This is the sheet for a small fan motor's stator core. The core is 6 mm high and stands inside a four-pole ring magnet of 32 mm bore, which turns at 1,500 rpm, clockwise seen from the rear.

All positions are from the axis. A tube 10.9 mm across carries the core; its key is 1.0 mm wide and 0.5 mm high, at 20° from one tooth, anticlockwise seen from the rear. An insulator lies on the core's rear face. Its three pockets, 1.5 mm across and 0.3 mm deep, take the core's dimples 7.8 mm from the axis, on every tooth but that one. Four coils, one to a tooth, each take the radii from 8.5 to 11.8 mm and build up 2.6 mm on 0.7 mm of insulation. The wire is 0.16 mm and is wound from outside by a flyer. Each pole carries about 32 µWb.

The coils form a single winding, so the rotor must never come to rest on its dead point. The sheets must reach the winding line as one solid core. We need 200,000 cores a year.

Four poles at 1,500 rpm reverse the flux at 50 Hz, so I take coated electrical steel, M400-50A, 0.5 mm thick. A core of 16 g then loses at most 0.016 x 4 = 0.06 W at 1.5 T.

The teeth are 4 mm wide: 32 µWb over 4 x 6 mm is 1.3 T. The ring inside them is 2.3 mm wide, more than the 2 mm that half a tooth's flux needs, but only about 1.5 mm behind the keyway. I accept the higher flux there.

Each pole face slopes from 15.6 to 15.4 mm radius, highest toward the way of turning. The gap runs from 0.4 to 0.6 mm, and the rotor parks about 4° past its dead point. The slot mouths are 1.8 mm, wide enough for the wire.

A progressive die stamps the sheet. Three half-sheared dimples, 0.25 mm high with 0.02 mm of press, lock each sheet to the next inside the die. With dimples in every sheet, they would also lock each core to the next. So the rear sheet of each core, one in twelve, has none: the die pierces it through at the three places, with 1.2 mm holes. The program draws the common sheet, and with REAR_SHEET set to True the rear one. The dimples of the sheet before it fill half the holes' depth and leave 0.25 mm open, so nothing stands out of the core's rear face. I therefore ask the rear insulator's designer for three pegs, 1.0 mm across and 0.2 mm high, in place of the pockets. With empty pockets the insulator would lie flat, but could be fitted a tooth out.

CAD program (OpenSCAD, mm):

```openscad
/*
Lamination. Each pole face rises the way the rotor turns, so that it parks 4 degrees past its dead point.
Half-sheared dimples lock the sheets into one core. The core's rear sheet has holes instead, so that the cores part.
The sheet lies with its rear face up (+Z)
*/

$fn = 96;
EPS = 0.01;

function polar(r, angle) = r * [cos(angle), sin(angle)];

TUBE_D = 11;
KEY_W = 1.2;
KEY_H = 0.5;
KEY_ANGLE = 20;
TEETH = 4;
SHEET_T = 0.5;
STATOR_R = 15.5;
LOPSIDED = 0.1;
SHOE_R = 13.7;
RING_R = 7.8;
TOOTH_W = 4;
SLOT_MOUTH = 1.8;
DIMPLE_D = 1.2;
DIMPLE_H = 0.25;
DIMPLE_R = 7.8;
DIMPLE_PRESS = 0.02;
DIMPLES = [for (a = [90, 180, 270]) polar(DIMPLE_R, a)]; // three, so that the rear insulator fits one way only
REAR_SHEET = false; // true draws the core's rear sheet, one in twelve

// Rounds the outer corners of a profile.
module rounded(r) {
    offset(r = r) offset(delta = -r) children();
}

// The winding slots with their mouths, narrowed by a lining.
module slots(lining) {
    rounded(0.5)
        difference() {
            circle(SHOE_R - lining);
            circle(RING_R + lining);
            for (k = [0 : TEETH - 1])
                rotate(360 * k / TEETH)
                    translate([0, -TOOTH_W / 2 - lining])
                        square([STATOR_R, TOOTH_W + 2 * lining]);
        }
    for (k = [0 : TEETH - 1])
        rotate(45 + 360 * k / TEETH)
            translate([SHOE_R, 0])
                square([6, SLOT_MOUTH], center = true);
}

// The pole faces, each an arc set slightly off centre.
module outline() {
    polygon([
        for (k = [0 : TEETH - 1], a = [-45 : 45])
            polar(STATOR_R - LOPSIDED * sin(a) / sin(45), 360 * k / TEETH + a)
    ]);
}

module sheet() {
    rounded(0.3)
        difference() {
            outline();
            slots(0);
        }
}

module bore() {
    circle(d = TUBE_D);
}

module key() {
    rotate(KEY_ANGLE)
        translate([TUBE_D / 2, 0])
            rounded(0.25)
                square([2 * KEY_H + 0.6, KEY_W], center = true);
}

module dimples(d, h) {
    for (p = DIMPLES)
        translate(p) cylinder(d = d, h = h);
}

module blank() {
    linear_extrude(SHEET_T)
        difference() {
            sheet();
            bore();
            key();
        }
}

difference() {
    blank();
    // In the rear sheet: its neighbour's dimples fill half the depth of the holes, the rear insulator's pegs enter the rest
    translate([0, 0, -EPS])
        dimples(DIMPLE_D, (REAR_SHEET ? SHEET_T + EPS : DIMPLE_H) + EPS);
}

if (!REAR_SHEET)
    translate([0, 0, SHEET_T - EPS])
        dimples(DIMPLE_D + DIMPLE_PRESS, DIMPLE_H + EPS);
```
